- Insulation between the two windings of a ring-shaped current transformer coil: 720 V system, 3 kV test for a minute.
- Under it: the secondary, 28.6 bore, 68.4 outside, 37.6 long, edges rounded to 3.5.
- Over it: 20 turns of 3 mm wire, pulled through the bore by a hook. They should lie in one layer over 300°, with the 60° at the top left free for the secondary's leads, so leave a bore of at least 27.
- Two sleeved leads of 1.5 mm wire come out through it radially, at mid-length, 6° either side of top.
- Works at up to 120 °C; gets varnished.
- 5,000 coils a year.

A closed ring can't be slipped into a sleeve, so the insulation has to be wound on. A taping head laps adhesive polyester film round the secondary, each turn half over the last, which leaves no straight seam through the layer.

The part is drawn 0.5 mm thick on every side, which is the room for the film. Lapped film lies 68.4 / 28.6 = 2.4 times as thick in the bore as outside. Two passes of 0.05 mm tape, half-lapped on the outside, give 0.2 mm there and 0.48 mm in the bore. That takes the bore from 28.6 to 27.6 mm. The 3 mm wire then lies on a pitch circle of 24.6 mm, which is 77 mm round, or 64 mm over the turns' 300°; twenty turns need 60 mm bare, so one layer fits.

Two openings of 4 x 4 mm with rounded corners, at 6° either side of top, let the sleeved leads out. Both lie in the 60° that is free of turns, some 12 mm from the nearest one, and no turn may stray over them. The film is closed everywhere else. Whether it stands 3 kV has to be tested on the wound coil.

The part in build123d (millimetres):

```python
"""Barrier. The ring's axis is z, with mid-length at z = 0; its top points to +y."""

from build123d import *

SECONDARY = (28.6, 68.4, 37.6, 3.5)
BARRIER = (27.6, 69.4, 38.6, 4)
EXITS = (-6, 6)
EXIT_D = 4


def coil_section(bore, outside, length, corner):
    with BuildSketch(mode=Mode.PRIVATE) as section:
        with Locations(((bore + outside) / 4, 0)):
            Rectangle((outside - bore) / 2, length)
        if corner:
            fillet(section.vertices(), corner)
    return section.sketch


outer = BARRIER
inner = SECONDARY
gaps = [(angle, EXIT_D, EXIT_D) for angle in EXITS]

with BuildPart() as part:
    with BuildSketch(Plane.XZ):
        add(coil_section(*outer))
        if inner:
            add(coil_section(*inner), mode=Mode.SUBTRACT)
    revolve()
    for angle, width, length in gaps:
        with BuildSketch(Plane.XZ.rotated((0, 0, 180 + angle)).offset((inner[0] + inner[1]) / 4)):
            RectangleRounded(width, length, EXIT_D / 3)
        extrude(amount=outer[1] / 2, mode=Mode.SUBTRACT)

result = part.part
```
